A robot's turning waist needs a fixed stop in its base that gives way in a crash before anything dearer does. The base offers an upright 28 mm bore, 50 mm deep, with an M8 set screw from the side 28 mm below its mouth. The turret's stop, a 36 mm polyurethane sleeve, arrives from either side between 47 and 67 mm above the mouth, and the turret itself passes over at 67 mm. The drive's peak torque presses with 7.8 kN, which must leave no bend; in a full-speed crash the stop must yield below 40 kN. The turret is off whenever the stop is fitted or changed. The hall is oily, and 400 are needed a year.

The stop has to be strong enough for the drive and weak enough for a crash, so the steel is chosen for how it bends. S355 bar, normalised, folds without cracking; a hardened pin would pass the blow on to the castings.

The pin is plain, 113 mm long: 50 mm in the socket and 63 mm above it. That overlaps the sleeve by 16 mm and clears the turret by 4 mm. The force acts about 55 mm above the mouth. At 7.8 kN the bending stress is 7,800 × 55 / 2,137 mm³ = 200 MPa, well under yield. The section is fully plastic at about 23 kN and hardens from there, still below 40 kN.

The diameter is 27.92 mm, so the pin slides into the bore by hand. Chamfers of 1 mm help it in. It is turned from bar and zinc plated against rust.

CAD program (CadQuery, mm):

```python
"""Crash pin."""

import cadquery as cq

SLIP = 0.04  # play of a pilot, off the shaft
DRUM_TOP = 172
CRASH_PIN_TOP = DRUM_TOP - 1
CRASH_SOCKET_LEVEL, CRASH_SOCKET_D, CRASH_SOCKET_DEPTH = 108, 28, 50
CRASH_PIN_LEAD = 1

pin = (
    cq.Workplane("XY", origin=(0, 0, -CRASH_SOCKET_DEPTH))
    .circle(CRASH_SOCKET_D / 2 - SLIP)
    .extrude(CRASH_SOCKET_DEPTH + CRASH_PIN_TOP - CRASH_SOCKET_LEVEL)
    .edges("%CIRCLE")
    .chamfer(CRASH_PIN_LEAD)
)

result = pin
```
